The lowest section of a robot arm encloses its controller and carries the first joint. Heights are from the underside of the floor.

- Floor: an 83.9 mm seat with a ledge at 3 mm, and eight radial M3 threads at 8 mm.
- First joint: the same seat diameter from above, with a ledge at 153.4 mm and eight radial M3 threads at 148.4 mm. Both sets lie at 30, 70, 110 and 150 degrees, and opposite; the rear is at 90 degrees.
- A cover ring, 92 mm outside and 89 mm inside, begins at 142.7 mm. A trim band of 92 mm outside and 88.6 mm bore ends at 39.9 mm. The surface should run flush with both.
- Inside: a 78 mm round circuit board, whose plugs are reached from the rear.
- Rear: a connector panel centred at 90 mm, with a hollow 49 mm wide and 68 mm high, held by two M3 screws at 50 and 130 mm.
- Load: 74 Nm of twist and 66 Nm of bending.

Yearly need: 300.

Both seats share one diameter, so the piece is a plain tube with an 84 mm bore and 92 mm outside. It is turned from 6061 tube, which wastes little metal, then milled and drilled, and painted.

The 4 mm wall is stepped down by 1.8 mm at each end. Trim band and cover ring slip over these collars and run flush with the middle. The collars keep 2.2 mm of wall. At 66 Nm they see about 5 MPa before the screw holes are counted, so the thin ends are safe.

Eight countersunk M3 screws at each end lie under band and cover ring. At 74 Nm each bears 74 / (8 × 0.042) = 220 N.

The rear window is 48 × 68 mm with 7 mm corners, which fits the panel's hollow and lets fingers reach the plugs. It removes about a fifth of the tube's ring, little to lose at these stresses. The panel's two M3 threads go through the full wall above and below it.

The part in CadQuery (millimetres):

```python
"""Base housing."""

import cadquery as cq

ALONG = (156.4, 128.4, 210.4, 210.4, 208.4, 105.9, 105.9)  # from the axis before, along the upright arm
CLEAR = {2: 2.4, 2.5: 2.9, 3: 3.4, 4: 4.5, 5: 5.5, 6: 6.6}
SUNK_HEAD = 2.24  # ISO 10642, times the thread
RADIAL_Z, RADIAL_GAP = 8, 30  # height of the radial screws from each joint's middle or the floor's underside, and the angle that they keep from the x axis
COLLAR_END = 3


class Actuator:
    """The sizes of one actuator: those given, and those that follow from them."""

    def __init__(self, skin, half, radial):
        self.skin, self.half, self.radial = skin, half, radial
        self.seat, self.collar = skin - 4, skin - 1.8
        self.head = skin - 2


LARGE = Actuator(skin=46, half=14, radial=8)
FLOOR_LIP = 3
BAND_TOP = 40
POD_Z = 90
POD_FACE = 60
POD_SCREW = 40
WINDOW_W, WINDOW_H = 48, 68


def radial_angles(s):
    return [side + RADIAL_GAP + (180 - 2 * RADIAL_GAP) * k / (s.radial / 2 - 1) for side in (0, 180) for k in range(s.radial // 2)]


def countersunk(r, d, depth):
    """The cutter of a countersunk hole along x, its head at r."""
    head, hole = SUNK_HEAD * d / 2, CLEAR[d] / 2
    return (
        cq.Workplane("XY")
        .moveTo(r + 0.5, 0)
        .lineTo(r + 0.5, head + 0.5)
        .lineTo(r + hole - head, hole)
        .lineTo(r - depth, hole)
        .lineTo(r - depth, 0)
        .close()
        .revolve(360, (0, 0, 0), (1, 0, 0))
    )


def base_body():
    s, seam, top = LARGE, ALONG[0] - LARGE.half, ALONG[0] - COLLAR_END
    body = (
        cq.Workplane("XZ")
        .polyline([
            (s.seat, FLOOR_LIP),
            (s.collar, FLOOR_LIP),
            (s.collar, BAND_TOP),
            (s.skin, BAND_TOP),
            (s.skin, seam),
            (s.collar, seam),
            (s.collar, top),
            (s.seat, top),
        ])
        .close()
        .revolve(360, (0, 0, 0), (0, 1, 0))
    )
    body = body.faces("<Z or >Z").edges(cq.selectors.RadiusNthSelector(0)).chamfer(0.5)
    body = body.faces("<Z or >Z").edges(cq.selectors.RadiusNthSelector(-1)).chamfer(0.3)
    return body.edges(cq.selectors.RadiusNthSelector(-1)).chamfer(0.3)


window = (
    cq.Workplane("XZ", origin=(0, 0, POD_Z))
    .rect(WINDOW_W, WINDOW_H)
    .extrude(-POD_FACE)
    .edges("|Y")
    .fillet(7)
)
housing = base_body().cut(window)

radial_screw = countersunk(LARGE.head, 3, 3)
for z in (RADIAL_Z, ALONG[0] - RADIAL_Z):
    for angle in radial_angles(LARGE):
        housing = housing.cut(radial_screw.translate((0, 0, z)).rotate((0, 0, 0), (0, 0, 1), angle))

pod_screws = (
    cq.Workplane("XZ", origin=(0, LARGE.skin, POD_Z))
    .pushPoints([(0, -POD_SCREW), (0, POD_SCREW)])
    .circle(3 / 2)
    .extrude(5)
)
housing = housing.cut(pod_screws)

result = housing
```
